Two padded side bars on a motion ride come off for transport. Each needs an end that can be screwed against the seat frame; 40 a year.

Datum is the axis of the frame's strut, a 33.7 mm tube, where the bar's axis crosses it. The two axes are 91.3° apart. The bar is stainless tube, 33.7 x 2 mm, cut square 30 mm from the datum, and this piece is welded into it. From the far side of the strut an M8 x 55 screw comes through along the bar's axis, in a 14 mm bush that is welded through the strut and ends just below its surface on the bar's side. Its tip stands 36 mm past the datum.

People boarding pull sideways on the bar with up to 300 N, 400 mm from the datum; the far end, at 656 mm, is held. The joint is seen up close and is undone at every move.

A screwed joint between two round tubes needs a solid end with a saddle, so I turn it from 304 bar, which welds to the bar and polishes with it.

The saddle is 33.7 mm, cut at the true 91.3°, and stops the bar from turning about its own screw. At full tube width its edges would run out to knife edges. I turn the nose down to 24 mm, which leaves edges of about 45°, and blend it to 33.7 mm with a short cone.

Behind, a 29.4 mm spigot goes 15 mm into the bar's 29.7 mm bore, and lines it up for the weld. The M8 thread runs right through. The screw finds 19 mm of it, more than two diameters.

If the far end is free to turn, a 300 N pull makes about 33 N m at this end. If the pull is along the strut, the nose tips over its 12 mm half width: that is 2.7 kN on the screw, well under an M8's preload. If it is across the strut, the saddle can't tip, only slide round the tube. At 16.85 mm radius friction must then hold 1.9 kN, which at a coefficient of 0.15 takes 13 kN of preload, most of what an M8 gives. Should it slip, this end works as a hinge and the held far end takes 38 N m. That is 25 MPa in the bar, so the bar still holds.

The part in FreeCAD (millimetres):

```python
"""Bar plug. Welded into the side bar; its saddle sits on the strut, whose axis passes through the origin."""

import math
import FreeCAD as App
import Part
from FreeCAD import Vector

TUBE_D = 33.7
TUBE_WALL = 2
RIM_Z = 490
RIM_FRONT = 524
RIM_FRONT_X = 180
RIM_ANGLE = 35
DECK_T = 3
DECK_Z = RIM_Z + DECK_T
PED_X = 250
PED_LIFT = 4
PED_H = 377
PED_LOW = DECK_Z + PED_LIFT + TUBE_D / 2
PED_HIGH = PED_LOW + PED_H
CRADLE_Z = PED_HIGH + TUBE_D
CRADLE_TILT = 16
ARMREST_H = 256
STRUT_Y = (160, 335)
ARM_Y = -88
ARM_W = 229
ARM_LEAN = 31
ARM_RAKE = 15
BAR_ARM = 616
BAR_STRUT = 88
BAR_PLUG, BAR_NOSE, BAR_SPIGOT, BAR_CONE = 30, 24, 15, (21, 26)
UP = Vector(0, 0, 1)
BACK = Vector(0, 1, 0)


def sin(degrees):
    return math.sin(math.radians(degrees))


def cos(degrees):
    return math.cos(math.radians(degrees))


def tan(degrees):
    return math.tan(math.radians(degrees))


def frame(origin, x, y):
    """A placement along x, with its y as near to the given one as can be."""
    return App.Placement(origin, App.Rotation(x, y, x.cross(y), "XYZ"))


def turned(*outline):
    """A piece turned about z from its (radius, z) outline."""
    points = [Vector(radius, 0, z) for radius, z in outline]
    face = Part.Face(Part.makePolygon(points + points[:1]))
    return face.revolve(Vector(0, 0, 0), UP, 360)


def short_of(d, host=TUBE_D):
    """How far from its host's axis a notched tube ends, so that the notch has no knife edge."""
    return max(7, math.sqrt(max(host ** 2 - d ** 2, 0)) / 2 - 1.5)


RIM_WAY, RIM_NORMAL = Vector(sin(RIM_ANGLE), cos(RIM_ANGLE), 0), Vector(cos(RIM_ANGLE), -sin(RIM_ANGLE), 0)
SIDE = frame(Vector(PED_X, 0, CRADLE_Z), BACK, Vector(sin(CRADLE_TILT), 0, cos(CRADLE_TILT)))


def on_side(y, h):
    return SIDE.multVec(Vector(y, h, 0))


def armrest(y):
    return on_side(y, ARMREST_H)


STRUT_FOOT, ELBOW = on_side(STRUT_Y[0], 0), armrest(STRUT_Y[1])
STRUT_WAY = (ELBOW - STRUT_FOOT).normalize()
ARM_UP = RIM_NORMAL * sin(ARM_LEAN) + UP * cos(ARM_LEAN)
ARM = frame(Vector(RIM_FRONT_X + (ARM_Y + RIM_FRONT) * tan(RIM_ANGLE), ARM_Y, RIM_Z), ARM_UP * sin(ARM_RAKE) - RIM_WAY * cos(ARM_RAKE), ARM_UP)


def on_arm(x, y, z=0):
    """x is forward."""
    return ARM.multVec(Vector(x, y, z))


BAR_FROM, BAR_TO = STRUT_FOOT + STRUT_WAY * BAR_STRUT, on_arm(-ARM_W / 2, BAR_ARM)
BAR_WAY = (BAR_TO - BAR_FROM).normalize()
SPIGOT_D = TUBE_D - 2 * TUBE_WALL - 0.3  # goes into a tube's raw bore
BAR_SADDLE = Vector(math.sqrt(1 - STRUT_WAY.dot(BAR_WAY) ** 2), 0, STRUT_WAY.dot(BAR_WAY))
BAR_TIP = round(short_of(BAR_NOSE) - 1)

r, top, nose = SPIGOT_D / 2, BAR_PLUG + BAR_SPIGOT, BAR_TIP
blank = turned((4, nose), (BAR_NOSE / 2, nose), (BAR_NOSE / 2, BAR_CONE[0]), (TUBE_D / 2, BAR_CONE[1]), (TUBE_D / 2, BAR_PLUG), (r, BAR_PLUG), (r, top - 1), (r - 1, top), (4, top))
strut = Part.makeCylinder(TUBE_D / 2, 200, BAR_SADDLE * -100, BAR_SADDLE)
plug = blank.cut(strut)

result = plug
Part.show(result)
```
